Design the beam that carries one side of a loader trolley in the base of a glass cutting table. Measure from its rear end, at the underside.

- Three legs, 120 square, stand against its outer side, centred at 60, 1980 and 2460.
- Two cross beams, 120 wide and 100 high, butt against its inner side at 60 and 1960.
- Two rail seats, 40 wide and 1050 long, lie on top, centred at 655 and 2065. They need support over their full length, with their undersides at height 120.

With a sheet carried in, the trolley's blocks press with 4.8 kN at 1615 and 2.0 kN at 205. With the loader out they press with 8 kN at 2540 and pull up with 1.2 kN at 1130. The rails should not sink by more than 0.5 mm. It is a welded, painted frame; 120 beams a year.

The long bay between the legs at 60 and 1980 decides the section, because the 8 kN load stands only 80 beyond the last leg.

- I choose S235 hollow section 80 x 120 x 10, sawn to length. It welds directly to legs, cross beams and seats.
- The height of 120 brings the seats to their level without packing.
- The width of 80 has corners rounded at 15, so its top is flat over 50. That leaves 5 beside each 40 mm seat, enough for a 4 mm fillet weld. The section must be hot-finished: cold-formed corners are rounded at 20 or more and leave no flat for the weld.
- Its second moment is about 6.0 million mm⁴. With 4.8 kN at 1555 and 365 from the legs, it sinks by 4800 x 1555² x 365² / (3 x 210,000 x 6.0 million x 1920) = 0.21 mm under that load. The rear rail sinks most, near 1130: 0.31 mm from the 4.8 kN and 0.05 mm from the 2.0 kN, together 0.36 mm of the 0.5 mm allowed.
- The bending moment under the 4.8 kN is 1.4 kN m, or 14 MPa, so stiffness governs and not strength.
- The length is 2590: from the first leg's outer face to the end of the front seat.

The rails' screws go into the seats, so the beam needs no holes.

The part in CadQuery (millimetres):

```python
"""Track beam. The origin is the middle of its underside, 1295 from the rear end; X points to the front."""

import cadquery as cq


def span(ends):
    return ends[1] - ends[0]


CUT_L = 3330
LEG_XS = (800, 2720, 3200)
TRACK_BEAM, TRACK_XS = (80, 120, 10), (LEG_XS[0] - 60, CUT_L)


def tube(section, length):
    """Rectangular hollow section along X, its underside on z = 0."""
    width, height, wall = section
    outer = (
        cq.Workplane("YZ", origin=(0, 0, height / 2))
        .rect(width, height)
        .extrude(length / 2, both=True)
        .edges("|X")
        .fillet(1.5 * wall)
    )
    inner = (
        cq.Workplane("YZ", origin=(0, 0, height / 2))
        .rect(width - 2 * wall, height - 2 * wall)
        .extrude(length / 2, both=True)
        .edges("|X")
        .fillet(wall / 2)
    )
    return outer.cut(inner)


section = TRACK_BEAM
length = span(TRACK_XS)

result = tube(section, length)
```
